- Half of a hollow float that keeps a pool cleaner's power cable off the floor. Two of these parts, joined watertight, make one float.
- The cable, 11 mm across, passes right through along the axis.
- At the outer end a rubber plug, 15.3 mm across when free and 12 mm long, must be squeezed between cable and float. For this the bore should be 15.0 mm at the end face and at least 14.7 mm at 12 mm depth. The plug's head, 20 mm across, needs a flat face to rest on.
- The whole float must lift at least 2.5 N beyond its own weight.
- It may be dragged down to 3 m, and knocks against pool edges.
- Sun and chlorinated water.
- 40,000 halves a year.

For 2.5 N of lift the float must displace about 0.3 litres. A half 78 mm across and 56 mm long does it: two enclose about 0.36 litres and weigh some 60 g, which leaves 2.9 N.

Each half is a cup with a tube in its middle. The cable runs in the tube, outside the air chamber, so the rubber plugs only have to grip and needn't keep water out. The tube's bore is 15.0 mm at the outer end and tapers to 13.9 mm at the joint. That draft also lets the pin out of the mould.

Walls are 2.2 mm thick. At 3 m the pressure is 0.03 MPa, and the wall sees about 0.03 x 39/2.2 = 0.5 MPa. The rounded end slides off pool edges.

Polypropylene is lighter than water and welds well. Plain grades turn brittle in the sun and would then crack on a pool edge, so it must be a UV-stabilised one. The cup's rim and the tube's end lie in one plane, so a hot plate joins both in one stroke. One injection mould makes both halves.

CAD program (FreeCAD, mm):

```python
"""Float half. A cup with a tube for the cable; two are hot-plate welded rim to rim. A grommet in each end grips the cable."""

import FreeCAD as App
import Part
from FreeCAD import Vector

FLOAT_D = 78
FLOAT_L = 112
FLOAT_WALL = 2.2
GROMMET_D = 15

r, high, bore = FLOAT_D / 2, FLOAT_L / 2, GROMMET_D / 2 - 0.55


def tangent_arc(start, end, tangent):
    """Arc from start to end that leaves start along the unit vector tangent."""
    chord = end - start
    length = chord.Length
    toward_middle = tangent + chord * (1 / length)
    middle = start + toward_middle * (length**2 / 2 / toward_middle.dot(chord))
    return Part.Arc(start, middle, end).toShape()


out = [Vector(r, 0, 0), Vector(r - 4.5, 0, high / 2 - 1), Vector(r - 14, 0, high - 9)]
inside = [
    Vector(r - FLOAT_WALL, 0, 0),
    Vector(r - 4.5 - 1.05 * FLOAT_WALL, 0, high / 2 - 1),
    Vector(r - 14 - 0.85 * FLOAT_WALL, 0, high - 9 - 0.55 * FLOAT_WALL),
]
tube = [
    Vector(bore + 4, 0, high),
    Vector(bore + 0.55, 0, high),
    Vector(bore, 0, 0),
    Vector(bore + 2.2, 0, 0),
    Vector(bore + 2.75, 0, high - FLOAT_WALL - 0.6),
    Vector(bore + 3.4, 0, high - FLOAT_WALL),
]

walls = []
for flank, end in ((out, tube[0]), (inside, tube[-1])):
    side = Part.Arc(*flank).toShape()
    walls.append([side, tangent_arc(flank[-1], end, side.tangentAt(side.LastParameter))])
outer_wall, inner_wall = walls
rim = Part.makeLine(inside[0], out[0])

edges = outer_wall + Part.makePolygon(tube).Edges + inner_wall[::-1] + [rim]
profile = Part.Face(Part.Wire(edges))
half = profile.revolve(Vector(0, 0, 0), Vector(0, 0, 1), 360)

result = Part.makeSolid(half.Shells[0])
Part.show(result)
```
